When a carriage overruns, a shock absorber with an M14 x 1.5 body stops it and passes on up to about 1200 N, outward along the beam; this piece takes that force past a 2 mm end sheet into the beam's end, at both ends of 200 machines, so 400 a year. From the middle of the beam's top edge, the absorber's axis is 32 mm up, and the beam has M5 threads at ±50 mm, 10 and 35 mm down. A motor is withdrawn through an opening from -37 to +33 mm wide that reaches 15 mm up, with its upper corners rounded by 6 mm, and must stay free; outside the sheet there are 42 mm of room, in a dry bay.

The force pulls the plate away from the beam, above all four screws. Tipping about its lower edge, 75 mm below the absorber, the plate loads each upper screw with about 1.3 kN, which M5 holds.

The motor's opening forces an arch: two legs 21 mm wide carry the screws, and a crown above holds the thread. At the upper screw holes the legs see 1200 x 42 = 50,400 N mm on 2 x 15.5 mm of width. In 8 mm plate that is about 150 MPa. In 6 mm it would be 270 MPa, at the yield of 6061-T6, so I take 8 mm.

The plate is milled from 6061-T6, and the fine thread is cut straight into it, giving five turns. A lock nut on the absorber can then fix its depth. The plate is symmetrical, so one pattern serves both ends. The crown's inner corners are rounded by 6 mm for the cutter.

CAD program (CadQuery, mm):

```python
"""Absorber plate. Its face on the end sheet is x = 0, the beam's middle is y = 0 and the beam's top edge is z = 159; in the constants the beam's middle is y = 153."""

import cadquery as cq

SIDES = (1, -1)  # right, left
CLEAR = {3: 3.4, 4: 4.5, 5: 5.5, 6: 6.6}
MOTOR_GATE = (116, 186, 174)  # y, y and z of the right frame's opening through which the traverse motor is changed
BLOCK_H = 28
BEAM_Y = 153
BEAM_W = 110
BEAM_TOP = 159
BEAM_LEG = 10
SEAT_DEPTH = 1
RAIL_Z = BEAM_TOP - SEAT_DEPTH
BEAM_SCREWS = [(BEAM_Y + s * (BEAM_W - BEAM_LEG) / 2, z) for s in SIDES for z in (124, 149)]
ABSORBER = (14, 1.5)
ANVIL_T, ANVIL_W, ANVIL_LEG, ANVIL_LOW, ANVIL_SHOULDER, ANVIL_TOP = 8, 116, 21, 116, 182, 210  # the absorber's plate leads its blow into the beam's screws
CARRIAGE_T = 10
CARRIAGE_Z = RAIL_Z + BLOCK_H
CARRIAGE_MID = CARRIAGE_Z + CARRIAGE_T / 2

outer, inner = ANVIL_W / 2, ANVIL_W / 2 - ANVIL_LEG
half = [(inner, MOTOR_GATE[2]), (inner, ANVIL_LOW), (outer, ANVIL_LOW), (outer, ANVIL_SHOULDER), (ANVIL_LEG, ANVIL_TOP)]
plate = (
    cq.Workplane("YZ")
    .polyline(half + [(-y, z) for y, z in half[::-1]])
    .close()
    .extrude(ANVIL_T)
    .edges("|X exc <Z")
    .fillet(6)
    .edges("|X and <Z")
    .fillet(2)
    .faces(">X")
    .workplane(origin=(0, 0, 0))
    .pushPoints([(y - BEAM_Y, z) for y, z in BEAM_SCREWS])
    .hole(CLEAR[5])
    .faces(">X")
    .workplane(origin=(0, 0, 0))
    .pushPoints([(0, CARRIAGE_MID)])
    .hole(ABSORBER[0])
)

result = plate
```
